A formed plastic shoulder panel hangs beside a metal console, in keyholes of its cheek. This part is the lower of those supports. One is needed on each side, so 24 a year.

Datum is the console cheek's outer face, at the centre of the keyhole's lower end; the axis runs square out from there. The cheek is 4 mm thick. Its keyhole has a 19 mm entry, 14 mm above a slot 10.4 mm wide. Behind the cheek there are 8 mm free.

The panel's inner face crosses the axis 93.7 mm out. It leans in by 4.5° going up and by 2° going astern. Nothing may show on the panel's outside. Someone leaning on the panel may put 200 N downward at the skin. The two sides are mirror images, but I would like one part for both.

The far end must match a face that slopes two ways, together 4.9°. Cutting that on a turned post needs a special set-up; sintered in PA12 it costs nothing extra, and two dozen a year need no mould.

The body is a solid round, 36 mm across, which gives a broad bonding face. Because it is round, turning it about its axis lines the slope up with either side, so one part serves both.

The stud has a 10 mm neck, 4.2 mm long, for the 4 mm cheek, and an 18 mm head, 3 mm thick, chamfered on the side toward the cheek so that it slides in behind. It reaches 7.2 mm behind the face.

With 200 N at 94 mm, the foot's lower edge bears on the cheek 18 mm below the axis, and the neck is pulled with about 1,040 N. On 78 mm² that is 13 MPa, well below the strength of PA12.

The part in CadQuery (millimetres):

```python
"""Lower pillar."""

from math import hypot, radians, tan
import cadquery as cq

WALL = 4
SIDE_AT, SIDE_LEAN, SIDE_TAPER = (183, 283, 892), 4.5, 2
PILLAR_D = 36
LOWER_PILLAR = (215, 945)
STUD_NECK = 10
STUD_HEAD = (18, 3)
PILOT = 3.8
CONSOLE_HALF = 180
CHEEK_T = 4


def turned(profile):
    """Revolves a list of (diameter, z) about the z axis."""
    points = [(d / 2, z) for d, z in profile]
    return cq.Workplane("XZ").polyline(points).close().revolve(360, (0, 0), (0, 1))


def flank(side, inset=0):
    """The plane of the shoulder panel's side; its normal points outward."""
    x, y, z = SIDE_AT
    normal = cq.Vector(tan(radians(SIDE_TAPER)), side, tan(radians(SIDE_LEAN))).normalized()
    return cq.Plane(cq.Vector(x, side * y, z) - normal * inset, normal=normal)


def pillar(x, z, seat_y, stud=False):
    """Bonded inside a shoulder, square to its seat. Its stud hangs in a keyhole of the console, or it takes the screw that keeps them there"""
    inner = flank(1, WALL + 0.05)
    at, normal = inner.origin, inner.zDir
    length = at.y - (normal.x * (x - at.x) + normal.z * (z - at.z)) / normal.y - seat_y
    slope, neck, (head_d, head_t) = hypot(tan(radians(SIDE_TAPER)), tan(radians(SIDE_LEAN))), -CHEEK_T - 0.2, STUD_HEAD
    below = (
        cq.Workplane("XZ")
        .polyline([
            (-PILLAR_D, 0),
            (PILLAR_D, 0),
            (PILLAR_D, length - slope * PILLAR_D),
            (-PILLAR_D, length + slope * PILLAR_D),
        ])
        .close()
        .extrude(PILLAR_D, both=True)
    )
    post = cq.Workplane("XY").circle(PILLAR_D / 2).extrude(2 * length).intersect(below)
    if stud:
        return post.union(
            turned([(0, 0), (STUD_NECK, 0), (STUD_NECK, neck), (head_d - 1.6, neck), (head_d, neck - 0.8), (head_d, neck - head_t), (0, neck - head_t)])
        )
    return post.cut(cq.Workplane("XY").circle(PILOT / 2).extrude(16))


result = pillar(*LOWER_PILLAR, CONSOLE_HALF, stud=True)
```
